The rear shell of a robot-carried pipette module ties its drive frame to the robot; heights count from its lower edge, x and depth from the nozzle's axis. The carriage is flat, 18 mm behind the axis, with M3 screws at height 142 (x ±12) and 80 (x 0); the frame's two plates end 14 mm behind the axis, with M2.5 threads at x ±18, heights 26.5 and 217.5 (upper ±0.5), and the lower plate's top, at 29.5, pushes up with 50 N. It must stop a 14 mm deep slide at 152.5 (top) and 104.5 (underside) and a 12 mm deep crosspiece rising to 64, hold a 30 x 40 mm board centred at 185 whose ribbon plug enters from behind, cool a 5 W motor between 220.5 and 252.5, and meet a front cover 11.5 mm ahead of the axis; 3,000 a year, wiped with ethanol.

Seen from the front, x counts to the right. The board's back lies 4.5 mm behind the axis; its 2.2 mm tapping screws are at x -10, height 168.5 and x 10, height 201.5, and its 8.9 x 20.3 mm header, long side upright, is centred at x -8, height 182. The cover's side lips, 1.1 mm thick, reach 2 mm into the shell. Its cap lies on the shell's top, at 257, with M2.5 screws at x ±7, 7 mm ahead of the axis, and is hollow and open to the back from 12.5 mm behind the axis. A 2.2 mm tapping screw from behind, at x 10, height 82, draws in the cover's boss, which ends 9.5 mm ahead of the axis.

The shell needs many pads and stops at set heights, so I mould it in ABS with an open front and put them all in the line of draw. Walls are 2.5 mm, with 0.5° of draft.

Pads 1.5 mm high meet the frame. Its screws sit in seats 2.2 mm deep, so their heads stay inside the flat back; the upper holes are slots, 1.2 mm longer than wide, for the frame's varying length. A ledge 22 mm wide and 1.5 mm thick takes the 50 N: at a 3.3 mm lever that is 20 MPa.

Ribs reach to 4.5 mm behind the axis and catch 2.5 mm of the slide at each end of its travel, and 1.5 mm of the crosspiece. Bosses 8 mm across hold M3 inserts for the carriage. A notch 52 mm high and 5 mm deep, with a window, keeps the plug inside the back. Five slots behind the motor and one in the top let air through.

The part in CadQuery (millimetres):

```python
"""Body."""

from math import radians, tan
import cadquery as cq

WIDTH, DEPTH, HEIGHT = 50, 36, 257
WALL, PLAY = 2.5, 0.2
DRAFT = 0.5  # the housing's sides lean away from the seam
FRONT, BACK, SEAM = -DEPTH / 2, DEPTH / 2, -11.5
CORNER = 2.5
Z_NOTCH, NOTCH_H, NOTCH_D = 158, 52, 5
CAP_SCREWS = [(-7, -7), (7, -7)]
LAP, LIP, RIB = 2, 1.1, 1.5  # lap joint and ribs
COVER_POST = (10, 82)
COVER_POST_D = 7.4
COVER_POST_BORE = 4.6
COVER_BOSS_L = 6
VENT_W, VENT_D, VENT_Y = 34, 2, 14.5  # the motor's air leaves under the cover's cap
INLET_W, INLET_PITCH, INLETS = 20, 5, 5  # and enters by slots behind it
MOUNTS = [(-12, 142), (12, 142), (0, 80)]  # M3 inserts for the robot's mount
MOUNT_BOSS = 8
MOUNT_INSERT = 5
CAP_INSERT = 3
CLEAR_M2 = 2.4
PILOT = 1.7
PILOT_BOSS = 5.2
INSERT_M25, INSERT_M3 = 3.5, 4  # holes for heat-set inserts
WASHER_D = 6
Z_SHOULDER = 12
REGISTER_H = 2
HOME, STROKE, BLOW_OUT, IDLE, EJECT = 1, 25, 4, 1, 14  # parts of the slide's travel
CONTACT = HOME + STROKE + BLOW_OUT + IDLE
TRAVEL = CONTACT + EJECT
SEAL_T = 1
SEAT_T = 1.5
SEAL_SPRING = dict(wire=1, outer=9.5, active_coils=2.5, free_length=12.5, fitted_length=8)  # its fitted length helps to set the lower plate's height
PLATE_BACK = 14
PLATE_T = 6
FRAME_X, FRAME_FLOAT, FRAME_HOLE, FRAME_SUNK, PAD = 18, 1.2, 2.9, 2.2, 11
DECK_D = 14
DECK_T = 3
STOP_X, STOP_H, STOP_D, CATCH_GAP, LEDGE_W, LEDGE_D = 14, 10, 11, 0.5, 22, 3.3
TUBE_L = 58
SLIDER_T = 4
EJECTOR_SPRING = dict(wire=0.4, outer=6, active_coils=14, free_length=43, fitted_length=30)
MOTOR_L = 32
SCREW_L = 115
NUT_L = 11
NUT_SPIGOT = 2
BOARD_H = 40
BOARD_BACK = 4.5
BOARD_HOLES = [(-10, -16.5), (10, 16.5)]
HEADER_AT = (-8, -3)
HEADER_W = 8.9
HEADER_L = 20.3
Z_SEAL = Z_SHOULDER + 3
Z_SPRING = Z_SEAL + SEAL_T + SEAT_T
Z_BASE = Z_SPRING + SEAL_SPRING["fitted_length"] - REGISTER_H
Z_SLIDER = Z_BASE + PLATE_T + EJECTOR_SPRING["fitted_length"]
Z_TUBE = Z_SLIDER + SLIDER_T + CONTACT
Z_DECK = Z_TUBE + TUBE_L
Z_MOTOR = Z_DECK - NUT_SPIGOT - TRAVEL + SCREW_L
Z_BOARD = Z_DECK + NUT_L + 1.5 + BOARD_H / 2
PLATE_SCREWS = [(x, z) for z in (Z_BASE + PLATE_T / 2, Z_MOTOR - PLATE_T / 2) for x in (-FRAME_X, FRAME_X)]
BOARD_SCREWS = [(x, Z_BOARD + z) for x, z in BOARD_HOLES]
POST_END = FRONT + WALL + COVER_BOSS_L


def lean(depth, angle=DRAFT):
    return depth * tan(radians(angle))


def upright(y):
    """A plane across the product that faces the front; its axes are x and z."""
    return cq.Workplane("XZ", origin=(0, y, 0))


def body_form(inset):
    """The body's outside, or with an inset of one wall its room, which is open below."""
    form = (
        upright(SEAM)
        .center(0, -inset)
        .rect(WIDTH - 2 * inset, HEIGHT, centered=(True, False))
        .extrude(SEAM - BACK + inset, taper=DRAFT)
        .faces(">Y")
        .edges("|Z")
        .fillet(max(CORNER - inset, 0.5))
    )
    notch = (
        upright(BACK - inset)
        .center(0, Z_NOTCH - inset)
        .rect(2 * WIDTH, NOTCH_H + 2 * inset, centered=(True, False))
        .extrude(NOTCH_D, taper=3)
    )
    return form.cut(notch)


def cover_post_bore():
    """Room for the cover's screw and its driver."""
    bore = (
        upright(POST_END + RIB)
        .center(*COVER_POST)
        .circle(COVER_POST_BORE / 2)
        .extrude(POST_END + RIB - BACK, taper=-DRAFT)
    )
    return bore.union(upright(POST_END).center(*COVER_POST).circle(CLEAR_M2 / 2).extrude(-RIB))


inside, shelf = BACK - WALL, BACK - WALL - NOTCH_D
body = body_form(0).cut(body_form(WALL))

# rebate for the cover's lips
body = body.cut(
    upright(SEAM)
    .rect(WIDTH - 2 * (WALL - LIP - PLAY / 2), HEIGHT - CAP_INSERT, centered=(True, False))
    .extrude(-LAP - PLAY)
)

# pads for the cap's inserts
body = body.union(
    upright(inside)
    .pushPoints([(x, HEIGHT - CAP_INSERT) for x, _ in CAP_SCREWS])
    .rect(2 * INSERT_M25, CAP_INSERT - 1, centered=(True, False))
    .extrude(inside - SEAM, taper=DRAFT)
)

# ledge that takes the thrust of seating a tip
body = body.union(
    upright(inside)
    .center(0, Z_BASE + PLATE_T)
    .rect(LEDGE_W, RIB, centered=(True, False))
    .extrude(LEDGE_D, taper=DRAFT)
)

# pads for the frame
body = body.union(
    upright(inside).pushPoints(PLATE_SCREWS).rect(PAD, PAD + FRAME_FLOAT).extrude(inside - PLATE_BACK)
)

# stops for the slide, and a catch that keeps the crosspiece from rising further
stops = [
    (x, z)
    for z in (Z_DECK + STOP_H / 2, Z_DECK - DECK_T - TRAVEL - STOP_H / 2, Z_SLIDER + SLIDER_T + CATCH_GAP + STOP_H / 2)
    for x in (-STOP_X, STOP_X)
]
body = body.union(
    upright(inside)
    .pushPoints(stops)
    .rect(RIB, STOP_H + 2 * lean(inside - DECK_D / 2))
    .extrude(STOP_D, taper=DRAFT)
)
body = body.intersect(body_form(0))

# bosses
body = (
    body.union(upright(inside).pushPoints(MOUNTS).circle(MOUNT_BOSS / 2).extrude(MOUNT_INSERT, taper=DRAFT))
    .union(upright(shelf).pushPoints(BOARD_SCREWS).circle(PILOT_BOSS / 2).extrude(shelf - BOARD_BACK, taper=DRAFT))
    .union(upright(POST_END).center(*COVER_POST).circle(COVER_POST_D / 2).extrude(POST_END - inside, taper=-DRAFT))
    .cut(cover_post_bore())
)

# window for the header
window = cq.Sketch().rect(HEADER_W + 4 * PLAY, HEADER_L + 4 * PLAY).vertices().fillet(0.5)
body = body.cut(
    cq.Workplane("XZ", origin=(HEADER_AT[0], shelf, Z_BOARD + HEADER_AT[1]))
    .placeSketch(window)
    .extrude(-WALL, taper=-3)
)

# air inlets
body = body.cut(
    upright(inside)
    .center(0, Z_MOTOR + MOTOR_L / 2)
    .rarray(1, INLET_PITCH, 1, INLETS)
    .slot2D(INLET_W, VENT_D)
    .extrude(-WALL, taper=-3)
)

body = body.cut(upright(BACK).pushPoints(MOUNTS).circle(INSERT_M3 / 2).extrude(MOUNT_INSERT + 1))

# flat seats; the upper pair are slots, for the frame's length
for d, depth in ((WASHER_D + 3 * PLAY, FRAME_SUNK), (FRAME_HOLE, BACK - PLATE_BACK)):
    body = body.cut(upright(BACK).pushPoints(PLATE_SCREWS[:2]).circle(d / 2).extrude(depth))
    body = body.cut(upright(BACK).pushPoints(PLATE_SCREWS[2:]).slot2D(FRAME_FLOAT + d, d, 90).extrude(depth))

body = body.cut(upright(BACK).pushPoints(BOARD_SCREWS).circle(PILOT / 2).extrude(BACK - BOARD_BACK))

# cap's inserts and the vent
top = cq.Workplane("XY", origin=(0, 0, HEIGHT))
body = body.cut(top.pushPoints(CAP_SCREWS).circle(INSERT_M25 / 2).extrude(-CAP_INSERT))
body = body.cut(top.center(0, VENT_Y).rect(VENT_W, VENT_D).extrude(-CAP_INSERT - 1))

result = body
```
